Each castor of a 330 kg welding cart needs a firm seat under the tubular frame. Take the castor's centre as datum. Its top plate is 115 x 100 x 5 mm, with M10 bolts on 84 x 71 mm, the longer pitch across the cart. Above the seat, a 40 mm rail runs lengthwise with its inner face 58 mm outboard. A 40 mm cross rail meets it, lying from 8 to 48 mm toward the cart's end. Beyond that, a 2 mm sill sheet is fitted later, level with the rail's underside and close against its face. Two of the bolts come up under that cross rail, so nothing can be reached behind them. A wheel can carry 1.6 kN when only three touch, with shocks at door sills. Worn castors are changed at the depot. The yearly need is 800.

With a closed tube above two of the bolts, nuts are out, so the seat itself has to hold the threads. It is a flat S235 plate, laser cut, tapped M10 and welded to both rails.

Thickness follows from the bolt. An M10 x 16 passes the 5 mm castor plate and enters 11 mm. A 12 mm pad gives more than one diameter of thread and stops the bolt 1 mm short of the tube.

The plan size is 160 x 120 mm. Half of 160 reaches 80 mm outboard, so the pad laps 22 mm under the long rail. The 120 mm width passes 12 mm beyond the cross rail's far side, but the sill lies on that ledge, so it gets no weld. The fillets run along the cross rail's near side and the long rail's inner face, and are laid before the cart's floor goes on. The holes are centred, so the pad fits any corner of the cart.

The model, in FreeCAD:

```python
"""Castor pad."""

import FreeCAD as App
import Part
from FreeCAD import Vector

PAD_T, CASTOR_PAD = 12, (160, 120)
CASTOR_HOLES = (84, 71)


def corners(pitch, at=(0, 0)):
    return [(at[0] + sx * pitch[0] / 2, at[1] + sy * pitch[1] / 2) for sy in (-1, 1) for sx in (-1, 1)]


def make_castor_pad():
    length, width = CASTOR_PAD
    pad = Part.makeBox(length, width, PAD_T, Vector(-length / 2, -width / 2, 0))
    # the four upright corner edges
    uprights = [
        e for e in pad.Edges
        if abs(e.CenterOfMass.x) > length / 2 - 0.01 and abs(e.CenterOfMass.y) > width / 2 - 0.01
    ]
    pad = pad.makeFillet(5, uprights)
    holes = [Part.makeCylinder(5, PAD_T + 2, Vector(x, y, -1)) for x, y in corners(CASTOR_HOLES)]
    return pad.cut(holes)


result = make_castor_pad()
Part.show(result)
```
